- One plate design, used twice in a hanging camera gimbal: the upper one bolts to the aircraft, the lower one carries everything else. 3,000 a year.
- Datum: plate centre.
- Four rubber dampers on a 64 mm square join the two. Each has a groove 9 mm across and 1.5 mm wide between wider shoulders.
- Upper use: four M3 screws from the aircraft on a 45 mm square, with no access for nuts.
- Lower use, one face: a motor with a 27 mm foot, a 9.8 mm spigot 1 mm long, and M3 threads at (±9.5, 0) and (0, ±8).
- Lower use, other face: a 50 mm circuit board on M3 screws, also on a 45 mm square.
- Leads pass through the centre. Others pass on the diagonals, about 15 and 21 mm out.
- Load: 3.2 N in all, plus propeller vibration.

Both uses share the 45 mm square, so one drawing can serve top and bottom. The damper groove asks for 1.5 mm, and I laser-cut the plate from 5052 sheet. A flat outline needs no tool at 3,000 a year.

The body is 52 mm square, enough to cover the board. Round 15 mm ears at the corners leave 3 mm of metal round each 9 mm damper hole. The four corner holes are tapped M3, since nuts can't be reached. In 1.5 mm that is only three turns of thread, which is acceptable at 0.8 N a screw.

A 10 mm centre bore takes the motor's spigot and passes the leads. Four tapered windows lie on the diagonals, up to 5.8 mm wide, where the other leads cross the plate. They also save mass, as do the two notches in opposite sides. Four 3.2 mm holes for the motor's screws, rows of 3 mm holes and two short slots complete the pattern. The plate is tumbled and anodised.

The model, in CadQuery:

```python
"""Damper plate."""

import math
import cadquery as cq

M3 = 3
M3_CLEAR = 3.2
DAMPER_SQUARE = 64
PLATE_T, PLATE_W = 1.5, 52
EAR_D, EAR_NECK = 15, 8
EAR_HOLE = 9
NOTCH_MOUTH, NOTCH_ROOT, NOTCH_DEPTH, PLATE_CORNER_R = 33, 10, 8.5, 1
MOUNT_SQUARE = 45  # four M3: the controller's pattern below, the aircraft's above
ROW_HOLE_D, ROW_HOLE_Y, ROW_SLOT_L, ROW_SLOT_X = 3, (7.5, 12.5), 4.7, 21.5
WINDOW_ENDS = ((13, 1.3), (23.5, 2.9))  # distance along the diagonal and radius
PLATE_BORE = 10
YAW_FOOT_HOLES = [(9.5, 0), (-9.5, 0), (0, 8), (0, -8)]  # M3, the 16 x 19 motor pattern
DIAGONALS = (45, 135, 225, 315)
Z_AXIS = ((0, 0, 0), (0, 0, 1))


half, ear = PLATE_W / 2, DAMPER_SQUARE / math.sqrt(2)
(inner, inner_r), (outer, outer_r) = WINDOW_ENDS
flank = math.asin((outer_r - inner_r) / (outer - inner))
(inner_x, inner_y), (outer_x, outer_y) = [
    (x - r * math.sin(flank), r * math.cos(flank)) for x, r in WINDOW_ENDS
]
window = (
    cq.Workplane("XY")
    .moveTo(inner_x, -inner_y)
    .lineTo(outer_x, -outer_y)
    .threePointArc((outer + outer_r, 0), (outer_x, outer_y))
    .lineTo(inner_x, inner_y)
    .threePointArc((inner - inner_r, 0), (inner_x, -inner_y))
    .close()
    .extrude(PLATE_T)
)

# an ear on its neck, along x
neck_end = ear - math.sqrt((EAR_D / 2) ** 2 - (EAR_NECK / 2) ** 2)
arm = (
    cq.Workplane("XY")
    .moveTo(0, -EAR_NECK / 2)
    .lineTo(neck_end, -EAR_NECK / 2)
    .threePointArc((ear + EAR_D / 2, 0), (neck_end, EAR_NECK / 2))
    .lineTo(0, EAR_NECK / 2)
    .close()
    .extrude(PLATE_T)
)
notch = (
    cq.Workplane("XY")
    .polyline([
        (half - NOTCH_DEPTH, -NOTCH_ROOT / 2),
        (half, -NOTCH_MOUTH / 2),
        (half, NOTCH_MOUTH / 2),
        (half - NOTCH_DEPTH, NOTCH_ROOT / 2),
    ])
    .close()
    .extrude(PLATE_T)
)

plate = cq.Workplane("XY").rect(PLATE_W, PLATE_W).extrude(PLATE_T)
for angle in DIAGONALS:
    plate = plate.union(arm.rotate(*Z_AXIS, angle))
for angle in (90, 270):
    plate = plate.cut(notch.rotate(*Z_AXIS, angle))
plate = (
    plate.edges("|Z")
    .filter(lambda e: math.hypot(e.Center().x, e.Center().y) < ear)
    .fillet(PLATE_CORNER_R)
)
for angle in DIAGONALS:
    plate = plate.cut(window.rotate(*Z_AXIS, angle))

plate = (
    plate.faces(">Z")
    .workplane(origin=(0, 0, 0))
    .hole(PLATE_BORE)
    .rarray(DAMPER_SQUARE, DAMPER_SQUARE, 2, 2)
    .hole(EAR_HOLE)
    .pushPoints([(-ROW_SLOT_X, 0), (ROW_SLOT_X, 0)])
    .slot2D(ROW_SLOT_L, ROW_HOLE_D)
    .cutThruAll()
    .pushPoints(YAW_FOOT_HOLES)
    .hole(M3_CLEAR)
    .rarray(MOUNT_SQUARE, MOUNT_SQUARE, 2, 2)
    .hole(M3)
)
for y in ROW_HOLE_Y:
    plate = plate.rarray(MOUNT_SQUARE, 2 * y, 2, 2).hole(ROW_HOLE_D)

result = plate
```
